A hydraulic cylinder moves a truck's mast trolley back and forth. Two equal lugs, one above and one below the cylinder's eye, hold its pin. Datum: the pin's axis, which is upright.

- The trolley's side plate stands 76 mm to the left and ends 20 mm ahead of the axis.
- The pin is 25 mm in diameter. Its 52 mm flange is held by an M6 screw, 19 mm to the left of the axis.
- The eye is 33 mm high and needs 34 mm between the lugs.
- The cylinder's body, 102 mm in diameter, begins 32 mm behind the axis.
- If the load jams, the cylinder pushes with 64 kN, shared by both lugs. In normal work it pulls with up to 18 kN.
- Both lugs must line up once they are fixed.
- Indoors. 120 a year.

32 kN act on each lug, 76 mm from the plate that holds it, so bending at the root decides. The root is drawn 50 mm wide, from 30 mm behind the axis to 20 mm ahead, where the side plate ends. The cylinder's body limits the lug to the rear only as far as 51 mm to the left of the axis; between there and the plate it can be wider.

With 20 mm of thickness the root sees 32,000 × 76 / (20 × 50² / 6) = 292 MPa. S355 of this thickness yields at about 345 MPa, so a jam leaves the plate straight. The weld at the root is loaded as highly and has to be tested. The normal pull gives 82 MPa.

That weld can be spared. Before it is tested, the rear edge should slope out from 30 mm behind the axis, at 53 mm to the left, to 40 mm behind at the plate. The root is then 60 mm wide and sees 32,000 × 76 / (20 × 60² / 6) = 203 MPa in a jam, and 57 MPa in the normal pull.

The lug is laser-cut from plate and welded to the side plate. The free end is rounded about the pin and leaves 17.5 mm of steel round the hole. The rear edge stops 2 mm short of the cylinder's body.

The 25 mm hole is reamed together with its partner after welding, since heat would pull two finished holes out of line. An M6 thread 19 mm from the axis takes the pin's screw.

CAD program (FreeCAD, mm):

```python
"""Trolley lug."""

import math
import FreeCAD as App
import Part
from FreeCAD import Vector

WEB = 20
PLATE = 25
WEB_Y = 580
REACH_ROOM = 49
PIN_D = 25
PIN_SCREW = [(0, 19)]
TROLLEY_OUT = WEB_Y - REACH_ROOM
TROLLEY_IN = TROLLEY_OUT - PLATE
TROLLEY_FRONT = 205
RAM_Y = 430
RAM_PINS = (-600, 185)
LUG_R = 30


def drill(shape, places, d):
    """Holes through the piece."""
    for u, v in places:
        shape = shape.cut(Part.makeCylinder(d / 2, WEB + 2, Vector(u, v, -1)))
    return shape


ORIGIN = [(0, 0)]

root = TROLLEY_IN - RAM_Y
r = LUG_R - 1
c = LUG_R - r  # the corner arcs' centres are at (-c, -c) and (c, -c)
m = c + r * math.sqrt(0.5)

start = Vector(-LUG_R, root, 0)
left_top = Vector(-LUG_R, -c, 0)
left_bottom = Vector(-c, -LUG_R, 0)
right_bottom = Vector(c, -LUG_R, 0)
right_top = Vector(LUG_R, -c, 0)
shoulder = Vector(LUG_R, LUG_R, 0)
end = Vector(TROLLEY_FRONT - RAM_PINS[1], root, 0)

outline = Part.Wire([
    Part.LineSegment(start, left_top).toShape(),
    Part.Arc(left_top, Vector(-m, -m, 0), left_bottom).toShape(),
    Part.LineSegment(left_bottom, right_bottom).toShape(),
    Part.Arc(right_bottom, Vector(m, -m, 0), right_top).toShape(),
    Part.LineSegment(right_top, shoulder).toShape(),
    Part.LineSegment(shoulder, end).toShape(),
    Part.LineSegment(end, start).toShape(),
])

lug = Part.Face(outline).extrude(Vector(0, 0, WEB))
lug = drill(lug, ORIGIN, PIN_D)
lug = drill(lug, PIN_SCREW, 6)

result = lug
Part.show(result)
```
